This shaft hangs in a glue tank and turns two welded blades at 50 rpm, with up to 8 N m. Heights run from the lower face of the lower bearing. Two bearings of 12 mm bore, each 8 mm wide, sit at 0 to 8 and 24 to 32 mm. Above them a coupling with a 12.02 mm bore reaches from 32 to 57 mm, its M6 set screw at 51 mm. Two lip seals for a 15 mm shaft lie 4 to 18 mm below the datum. The blades, 3 mm sheet, meet the shaft at 184 to 198 and at 491 to 500 mm below; the tank's floor is at 506 mm. The shaft is pushed in from below by hand, through the seals and the lower bearing; the upper one then slips on from above. Tank pressure of 2.5 bar lifts it. 120 a year, in warm epoxy.

The seals ask for 15 mm and the bearings for 12, so the shaft is 15 mm bar turned down at its top. The step between them is the shoulder: it rests against the lower bearing and takes the 44 N with which 2.5 bar lift the shaft.

The journal is 11.98 mm, so it slides into the bearings by hand. Just below the shoulder the shaft tapers from 15 to 13.8 mm over 2.2 mm. That cone opens the seal lips as it enters; a square edge would cut them. A flat 1 mm deep on the last 12 mm gives the set screw a seat and keeps its burr below the journal's surface.

At 8 N m the 12 mm end sees about 24 MPa in torsion, somewhat more at the flat. It is 304, as the blades are welded on and the shaft stands in glue. The length of 556 mm leaves 6 mm to the tank's floor. It is turned, then ground for seals and bearings.

CAD program (CadQuery, mm):

```python
"""Stirrer shaft, upright, from its lower end. The lower face of the lower bearing is at z = 500."""

import cadquery as cq

EDGE = 0.4
SLIP = 0.02
SHELL_TOP = 538
LID_T = 6
LID_Z = SHELL_TOP + LID_T
STIR_D = 15
STIR_Z = (14, 570)
FLAT = 1
STIR_BEARING = (12, 28, 8)
STIR_SPAN = 16
STIR_SUNK = 4
STIR_JOURNAL, STIR_TOP = STIR_BEARING[0] - SLIP, LID_T - STIR_SUNK
STIR_SHOULDER = STIR_TOP - 2 * STIR_BEARING[2] - STIR_SPAN

length = STIR_Z[1] - STIR_Z[0]
shoulder = LID_Z + STIR_SHOULDER - STIR_Z[0]

# (radius, z) along the shaft. Ends get a lead-in.
profile = [
    (0, 0),
    (STIR_D / 2 - EDGE, 0),
    (STIR_D / 2, EDGE),
    (STIR_D / 2, shoulder - 2.2),
    (13.8 / 2, shoulder),  # the cone opens the seals' lips
    (STIR_JOURNAL / 2, shoulder),
    (STIR_JOURNAL / 2, length - EDGE),
    (STIR_JOURNAL / 2 - EDGE, length),
    (0, length),
]
shaft = cq.Workplane("XZ").polyline(profile).close().revolve(360, (0, 0), (0, 1))

flat = (
    cq.Workplane("XY", origin=(STIR_BEARING[0] / 2 - FLAT, 0, length - 12))
    .box(STIR_D, STIR_D, 12, centered=(False, True, False))
)

result = shaft.cut(flat)
```
